A panel closes the left side of a rover's cab, from the side frame up to the roof plate. A video transmitter with its bracket, under 0.1 kg and standing 45 mm out, hangs on the same two screws.

Datum: the front screw, on the frame's outer face; x backward, z up.
- M3-size screws at x 0 and x 90, both at z 0, pass through this part into what lies behind it.
- A suspension screw, head 5.7 across and 1.7 high, sits on the frame at x 72, z 2. The panel must lie flat over it.
- Roof plate: underside at z 62, edge 3 mm inboard of the frame's outer face. The panel must end beneath it.
- The cab box behind has its wall 6.5 mm inboard of that face, and must not be touched.
- The frame rises in front of the cab and behind it. Its edge runs from about x -20, z 14 to x -35, z 60 in front, and from x 92, z 14.5 to x 80.5, z 27 behind. Where the panel leans in, it must stay between these edges.
- Knocks from rubble; outdoor use.
- One a year.

The panel has to lie flat on the frame at the bottom and come in under the roof plate at the top, so it needs one bend. Sheet of 5052-H32 takes a 2 mm inside radius at 2 mm thickness without cracking. It is laser-cut, bent once and anodised black.

The bend lies 14 mm above the screws and leans the upper part inward by 7°. Over the remaining 48 mm that brings its outer face to 3.9 mm inboard of the frame's, just inside the roof plate's edge. Its inner face still clears the cab box by about 0.6 mm. That holds for a true 7°: a press brake's usual ±1° moves the top by 0.8 mm, and at 8° the panel touches the box. The drawing must therefore ask for 7° ±0.5°, which leaves at least 0.2 mm to the box and 0.4 mm to the roof plate's edge. The top stops 0.2 mm under the roof plate.

Both 3.2 mm screw holes are in the flat part, so the transmitter's bracket clamps against sheet that is backed by the frame. A 7 mm hole goes over the suspension screw; its head sits inside the hole, so the panel lies flat. The outline tapers towards the back, which keeps the leaning part between the frame's edges, and a large window is cut in the middle.

CAD program (OpenSCAD, mm):

```openscad
// Left cab side, in the rover's coordinates: x backward, z up from the ground, y = 0 midway between the frames.
// The brief's datum lies at x -24, y -49, z 190. The panel is drawn on the far (right, +y) side and mirrored to the left.

$fn = 96;

CLEAR = 3.2;
UPPER_ON_FRAME = [-48, 41, 192];
FRAME_IN = 46;
FRAME_T = 3;
FRAME_OUT = FRAME_IN + FRAME_T;
CAB_BOTTOM = 183;
CAB_BEND_Z = 204;
CAB_LEAN = 7;
CAB_T = 2;
CAB_BEND_R = 2;
ROOF_Z = 252;
CAB_SCREWS = [[-24, 190], [66, 190]];

function unit(v) = v / norm(v);

// The points of the arc that rounds corner p between its neighbours a and b.
function corner_arc(a, p, b, r) =
    let (
        u = unit(a - p),
        v = unit(b - p),
        half = acos(u * v) / 2,
        centre = p + unit(u + v) * r / sin(half),
        from = p + u * r / tan(half) - centre,
        start = atan2(from.y, from.x),
        turn = sign(cross(-u, v)) * (180 - 2 * half),
        steps = ceil($fn * abs(turn) / 360)
    )
    [for (i = [0:steps]) centre + r * [cos(start + turn * i / steps), sin(start + turn * i / steps)]];

// A polygon; a third number rounds that corner.
module profile(corners) {
    n = len(corners);
    xy = [for (c = corners) [c[0], c[1]]];
    polygon([
        for (i = [0:n - 1])
            each len(corners[i]) == 3
                ? corner_arc(xy[(i + n - 1) % n], xy[i], xy[(i + 1) % n], corners[i][2])
                : [xy[i]]
    ]);
}

CAB_OUTLINE = [[-35, CAB_BOTTOM, 3], [75, CAB_BOTTOM, 3], [75, 195.5, 3], [22, ROOF_Z - 0.2, 2], [-58, ROOF_Z - 0.2, 1]];
CAB_WINDOW = [[-13, 192, 2], [38, 192, 2], [40, 211, 3], [9, 246, 2], [-35, 246, 2]];
CAB_LINK_HOLE = 7;

// The section of the bent sheet, y across and z up; it runs past the outline at both ends.
module bent_strip() {
    middle = FRAME_OUT + CAB_T / 2;
    rise = ROOF_Z + 5 - CAB_BEND_Z;
    low = CAB_BOTTOM - 5;
    top = [middle - rise * tan(CAB_LEAN), CAB_BEND_Z + rise];
    across = CAB_T / 2 * [cos(CAB_LEAN), sin(CAB_LEAN)];
    shift = CAB_T / 2 * tan(CAB_LEAN / 2);
    profile([
        [middle - CAB_T / 2, low],
        [middle - CAB_T / 2, CAB_BEND_Z - shift, CAB_BEND_R],
        top - across,
        top + across,
        [middle + CAB_T / 2, CAB_BEND_Z + shift, CAB_BEND_R + CAB_T],
        [middle + CAB_T / 2, low]
    ]);
}

module cab_face() {
    difference() {
        profile(CAB_OUTLINE);
        profile(CAB_WINDOW);
        for (at = CAB_SCREWS)
            translate(at) circle(d = CLEAR);
        // the upper link's screw is reached through here
        translate([-UPPER_ON_FRAME.x, UPPER_ON_FRAME.z]) circle(d = CAB_LINK_HOLE);
    }
}

module left_cab_side() {
    mirror([0, 1, 0])
        intersection() {
            rotate([90, 0, 90])
                linear_extrude(height = 160, center = true) bent_strip();
            translate([0, 60, 0]) rotate([90, 0, 0])
                linear_extrude(height = 60) cab_face();
        }
}

left_cab_side();
```
